Design the spindle that carries a mixer's removable head round a 4 mm orbit without turning. Datum: its own axis, and the foot of the head's bore as z = 0; mm.

- Below: two bearings, bore 8, width 6, with a 4 spacer between, fill z -33.7 to -17.7. The pocket's floor is at -36.5.
- A half-round counterweight circles it from z -17.5 to -14.5, with a half-round notch of radius 8.5 about this axis.
- A cross pin, 4 x 50, sits firmly across it at z -11.5, along y.
- A rubber cuff, bore 11, is stretched to 13 between z -3.5 and 0 and needs a ledge under it.
- The head's bore is 13 at z 0, narrows 5° per side and is 20.8 long. It has a keying flat 3.7 from the axis above z 16.5, and two spring beads near z 3.7 that catch by 0.5 under a 49° flank.
- Loads: 25 N down at 45 off axis; 50 N upward pull.
- Wiped with water and ethanol. Yearly need: 3,000.

The part is wiped whenever the head is off, and nearly all of it is round, so stainless 303 is turned from both ends.

The journal is 8.005 mm, tight in the bearings. The edge load bends it by 25 x 45 = 1,125 N·mm, or 22 MPa, far below yield. A shoulder above the bearings takes the press; a 6 mm clip groove below them takes the pull.

At the cross pin the body is 12 mm thick, so metal remains on both sides of the hole. The hole is 3.98 mm, for a press fit. A 15 mm flange forms the cuff's ledge.

The taper is 20.4 mm long, just short of the bore, so the head seats on the cone and not on the end. Its groove is about 1 mm deep, deeper than the beads' catch, and the 49° upper flank lets a straight pull cam them out. A flat 3.6 mm from the axis, milled over the top 4.9 mm, keys the head.

CAD program (build123d, mm):

```python
"""Post."""

import math
from build123d import *

CUT = Mode.SUBTRACT
PLATE_Z = 64
PLATE_T = 4
PLATE_TOP = PLATE_Z + PLATE_T
ECC_Z = PLATE_TOP - 1
ECC_H = 33.5
ECC_TOP = ECC_Z + ECC_H
BORE = 8
RACE_W = 6
JOURNAL = 8.005
POST_GROOVE = 6
SPACER_H = 4
STACK = 2 * RACE_W + SPACER_H
END_PLAY = 0.2
POCKET = STACK + END_PLAY
RACES = [ECC_TOP - POCKET, ECC_TOP - END_PLAY - RACE_W]
WEIGHT_T = 3
SLIDER_Z = ECC_TOP + WEIGHT_T + 1
SLIDER_T = 4
PIN_D = 4
PIN_Z = SLIDER_Z + SLIDER_T / 2
HEAD_Z, POST_D, POST_L, POST_TAPER, POST_FLAT, FLAT_Z = 118, 13, 20.4, 5, 3.6, 15.5
SNAP_EDGE = 4.6
SNAP_ANGLE = 49
BOOT_Z = 114.5


def turn(*points, mode=Mode.ADD):
    """Revolves a half section of (radius, z) points about Z."""
    add(Solid.revolve(Face(Wire.make_polygon([(r, 0, z) for r, z in points])), 360, Axis.Z), mode=mode)


def bar(w, d, z0, z1, at=(0, 0), mode=Mode.ADD):
    add(Solid.make_box(w, d, z1 - z0, Plane((at[0] - w / 2, at[1] - d / 2, z0))), mode=mode)


def taper(z):
    """The radius of the post's taper, and of the head's bore, at z above the bore's foot."""
    return POST_D / 2 - z * math.tan(math.radians(POST_TAPER))


def snap_flank(depth):
    """The point of the groove's upper flank that lies depth inside its edge."""
    return taper(SNAP_EDGE) - depth, SNAP_EDGE - depth / math.tan(math.radians(SNAP_ANGLE))


def post_profile():
    """From below: journal and the cross pin's hub, and the clip's groove. From above: taper and the rubber cuff's seat, and the snap groove. z = 0 is the taper's foot."""
    seat, clip, hub, flange = RACES[0] + STACK - HEAD_Z, RACES[0] - 0.1 - HEAD_Z, ECC_TOP + 2 - HEAD_Z, BOOT_Z - HEAD_Z
    floor = snap_flank(1.05)
    return ([(BORE / 2 - 0.4, clip - 2), (JOURNAL / 2, clip - 1.6), (JOURNAL / 2, seat), (5.25, seat), (5.25, hub), (6, hub), (6, flange - 1.5), (7.5, flange - 1.5)],
            [(JOURNAL / 2, clip - 0.8), (POST_GROOVE / 2, clip - 0.8), (POST_GROOVE / 2, clip), (JOURNAL / 2, clip)],
            [(taper(POST_L) - 0.6, POST_L), (taper(POST_L - 1), POST_L - 1), (POST_D / 2, 0), (POST_D / 2, flange), (7.5, flange)],
            [snap_flank(-0.5), floor, (floor[0], 2.3), (floor[0] + 1.8, 0.5)])


journal, clip, spigot, snap = post_profile()
with BuildPart() as part:
    turn((0, journal[0][1]), *journal, *spigot[::-1], (0, spigot[0][1]))
    turn(*clip, mode=CUT)
    turn(*snap, mode=CUT)
    bar(POST_D, 2, FLAT_Z, POST_L, (0, POST_FLAT + 1), mode=CUT)
    with Locations(Plane.XZ.shift_origin((0, 0, PIN_Z - HEAD_Z))):
        Hole(PIN_D / 2 - 0.01)

result = part.part
```
